- Electrode that tells a pool cleaner whether it is under water. Two stand side by side, and the controller looks for a current between them.
- Datum: the wet face of a plastic wall 6.5 mm thick; depth toward the dry side, in mm.
- Hole: 4.3 across. Round it, in the wet face, lies a recess 7.8 across and 1.15 deep with a 4 x 1.5 ring seal.
- The raised seat round the hole is 10.6 across at its foot.
- On the dry side a standard M4 nut, 3.2 high, and a ring tag for the lead must find thread.
- The wet end stays bare, in chlorinated or salt water to 3 m.
- 120,000 a year.

A bare metal end in salt water points to 316 stainless. A steady current would still pit the positive pin, so the controller must read the pair with short pulses of alternating polarity. The shape is a short screw, and at 120,000 a year it is cold headed and thread rolled, which wastes almost no material. It is passivated afterwards.

The head is 8.6 mm across, so it covers the 7.8 mm recess and stops on its rim. That squeezes the 1.5 mm seal to 1.15 mm, or 23%, as long as the rim holds. The head bears on only 0.4 mm of it all round, 10.3 mm2 of PC-ABS, which yields at about 55 MPa, or 570 N. The nut is therefore tightened to 0.2 N m, which pulls with about 250 N, or 24 MPa on the rim. The head is 2 mm high and serves as the electrode. A slot 1.2 mm wide holds the pin while the nut is tightened.

The shank is 4 mm across and 12 mm long. It is plain for 5.5 mm, where the seal grips it, and M4 beyond. The thread starts 1 mm inside the wall, so the nut can always pull tight. Past wall and nut, 2.3 mm remain for the ring tag.

The part in FreeCAD (millimetres):

```python
"""Sense pin. Bare stainless screw that senses water; a nut draws it onto its ring seal, and its lead is on the dry end. z = 0 lies on the wall's wet face and z points into the water, so depths in the wall are negative."""

import FreeCAD as App
import Part
from FreeCAD import Vector

SENSE_PIN = (4, 12, 8.6, 2)
PIN_PLAIN = 5.5
PIN_SLOT = (1.2, 0.9)


def turned(profile):
    """The (radius, z) outline turned about z."""
    points = [Vector(r, 0, z) for r, z in profile]
    face = Part.Face(Part.makePolygon(points + points[:1]))
    return face.revolve(Vector(0, 0, 0), Vector(0, 0, 1), 360)


def sense_pin_profile(tip_d):
    """Half section of the pin. tip_d: across its threaded end."""
    d, length, head, high = SENSE_PIN
    return [(0, -length), (tip_d / 2 - 0.35, -length), (tip_d / 2, 0.5 - length), (tip_d / 2, -PIN_PLAIN), (d / 2, 0.4 - PIN_PLAIN), (d / 2, 0),
            (head / 2, 0), (head / 2, high - 0.5), (head / 2 - 0.5, high), (0, high)]


d, length, head, high = SENSE_PIN
pin = turned(sense_pin_profile(d))
slot = Part.makeBox(2 * head, PIN_SLOT[0], PIN_SLOT[1], Vector(-head, -PIN_SLOT[0] / 2, high - PIN_SLOT[1]))

result = pin.cut(slot).removeSplitter()
Part.show(result)
```
